This gear steers a light delivery vehicle: it sits on a geared servo's 14 mm shaft with a 5 mm key and moves a round module 2 rack, 20 mm in diameter and 12 mm wide at its pitch line, by ±43.5 mm; that line lies 18 mm from the shaft's axis. Taking the underside of the rack as zero, the shaft comes down from a 17 mm shoulder at 36 and ends at 0, a 25 x 37 x 7 ball bearing supports the gear from −9 to −2, and a position sensor's 12 mm nose reaches up along the axis to −4, where it must see a magnet on the shaft's end. Torque is 14 N·m in normal use and 40 at most, in a greased, sealed housing.

A pitch radius of 18 mm at module 2 means 18 teeth. At 40 N·m the tooth force is 40/0.018 = 2.2 kN. The face is 20 mm wide, but the round rack meets it on only 12 mm at the pitch line, so the root stress is about 2200/(12 x 2 x 0.31) = 300 MPa at the peak and 105 in normal use. Unhardened C45 just carries that peak at the root, but not on the flanks. Their pressure is 190 x 2.5 x √(2200/(12 x 36)) = 1070 MPa at the peak and 630 in normal use, where this steel bears about 880 briefly and 550 for long. Left soft, the teeth would pit, so after hobbing they are induction-hardened, roots included, to about 55 HRC, which bears some 1100 MPa. The heat moves the gear a little, so journal and bore are finished to size afterward. The rack's teeth take the same pressure, and its designer is asked to have them induction-hardened too, roots included, to about 55 HRC.

The blank has a 24.99 mm journal below the teeth, so the bearing slides on, and its shoulder stands 0.5 mm clear of the ring. The hubs on both sides of the teeth are 28 mm, below the 31 mm root circle, so the hob runs out freely.

The 14 mm bore goes right through: the shaft fills the upper part, and the sensor looks up the lower. The keyway is broached through too, and leaves about 3 mm of wall in the journal. An M5 set screw in the upper hub, opposite the key, stops the gear from creeping along the shaft.

The model, in build123d:

```python
"""Pinion."""

import math
from build123d import *

EDGE = 0.5  # lead-in of turned pieces
MODULE, PINION_TEETH, BACKLASH, PINION_FACE, PINION_HUB, PINION_L = 2, 18, 0.15, 20, 28, 36
PINION_R, PINION_SCREW_Z = MODULE * PINION_TEETH / 2, 29
HOUSING_FLOOR = -12
SERVO_SHAFT = 14
SERVO_KEY = 5
BEARINGS = {6204: (20, 47, 14, 28.6), 6205: (25, 52, 15, 33.6), 6805: (25, 37, 7, 28.8)}  # bore, outside, width, inner ring
JOURNAL_PLAY = 0.01
END_PLAY = 0.5
UP = (Align.CENTER, Align.CENTER, Align.MIN)


def at(origin, z_dir=(0, 0, 1), x_dir=None):
    """A place whose z axis points along z_dir."""
    return Location(Plane(origin, x_dir=x_dir or ((0, 1, 0) if z_dir[0] else (1, 0, 0)), z_dir=z_dir))


def outline(points):
    """A face through the corners (x, y), or (x, y, radius) where one is rounded."""
    spots, runs = [Vector(p[0], p[1]) for p in points], []
    for k, point in enumerate(points):
        here, radius = spots[k], point[2] if len(point) > 2 else 0
        back, on = (spots[k - 1] - here).normalized(), (spots[(k + 1) % len(spots)] - here).normalized()
        half = math.radians(back.get_angle(on)) / 2
        reach = radius / math.tan(half) if radius else 0
        runs.append((here + back * reach, here + (back + on).normalized() * (radius / math.sin(half) - radius) if radius else None, here + on * reach))
    edges = []
    for (start, crown, end), following in zip(runs, runs[1:] + runs[:1]):
        if crown is not None:
            edges.append(Edge.make_three_point_arc(start, crown, end))
        if (following[0] - end).length > 1e-6:
            edges.append(Edge.make_line(end, following[0]))
    face = Face(Wire(edges))
    return face if face.normal_at().Z > 0 else -face


def stepped(start, *steps, inside=False):
    """Points (r, z) along a row of (diameter, end[, chamfer at its start, at its end]); corners that stand out get a lead-in."""
    sign, points = -1 if inside else 1, []
    for k, (d, end, *edges) in enumerate(steps):
        first, last = edges or (EDGE, EDGE)
        rise, fall = (sign * (d - steps[j][0]) / 2 if 0 <= j < len(steps) else math.inf for j in (k - 1, k + 1))
        first, last = (max(min(edge, 0.6 * step), 0) if d else 0 for edge, step in ((first, rise), (last, fall)))
        points += [(d / 2 - sign * first, start), (d / 2, start + first)] if first else [(d / 2, start)]
        points += [(d / 2, end - last), (d / 2 - sign * last, end)] if last else [(d / 2, end)]
        start = end
    return points


def half_section(outside, inside=None):
    """The face that is revolved about z."""
    return Plane.XZ * outline(outside + (inside or [(0, outside[0][1]), (0, outside[-1][1])])[::-1])


PINION_BEARING = BEARINGS[6805]  # under the teeth: it takes most of the mesh's force off the gearbox
PINION_SEAT_Z = HOUSING_FLOOR - PINION_BEARING[2]
PINION_END = PINION_SEAT_Z + PINION_FACE / 2  # the journal's end, from the teeth
PINION_BLANK = (stepped(PINION_END, (PINION_BEARING[0] - JOURNAL_PLAY, PINION_END + PINION_BEARING[2] + END_PLAY), (PINION_HUB, 0, 0, 0), (2 * (PINION_R + MODULE), PINION_FACE, 0, 0), (PINION_HUB, PINION_L)),
                stepped(PINION_END, (SERVO_SHAFT, PINION_L), inside=True))
PINION_KEYWAY = SERVO_SHAFT / 2 + 2.3


def tooth_gap():
    """One gap of the pinion's involute teeth, about +x."""
    base, root, tip = PINION_R * math.cos(math.radians(20)), PINION_R - 1.25 * MODULE, PINION_R + MODULE + 0.2
    involute = lambda r: math.tan(math.acos(base / r)) - math.acos(base / r)
    angle = lambda r: (math.pi * MODULE / 2 + BACKLASH) / (2 * PINION_R) - involute(PINION_R) + involute(max(r, base))
    flanks = [[(r * math.cos(angle(r)), s * r * math.sin(angle(r))) for r in (root, *(base + (tip - base) * k / 5 for k in range(6)))] for s in (-1, 1)]
    with BuildSketch() as gap:
        with BuildLine():
            for flank in flanks:
                Line(*flank[:2])
                Spline(*flank[1:])
            ThreePointArc(flanks[0][0], (root, 0), flanks[1][0])
            Polyline(flanks[0][-1], (tip + 1, 0), flanks[1][-1])
        make_face()
    return gap.sketch


with BuildPart() as pinion:
    revolve(half_section(*PINION_BLANK), Axis.Z)
    with BuildSketch():
        with PolarLocations(0, PINION_TEETH, start_angle=180 / PINION_TEETH):
            add(tooth_gap())
    extrude(amount=PINION_FACE, mode=Mode.SUBTRACT)  # teeth induction-hardened to 55 HRC, roots included
    Box(PINION_KEYWAY, SERVO_KEY, 2 * PINION_L, align=(Align.MIN, Align.CENTER, Align.CENTER), mode=Mode.SUBTRACT)
    with Locations(at((0, 0, PINION_SCREW_Z), (-1, 0, 0))):
        Cylinder(2.5, PINION_HUB, align=UP, mode=Mode.SUBTRACT)  # set screw M5

result = pinion.part
```
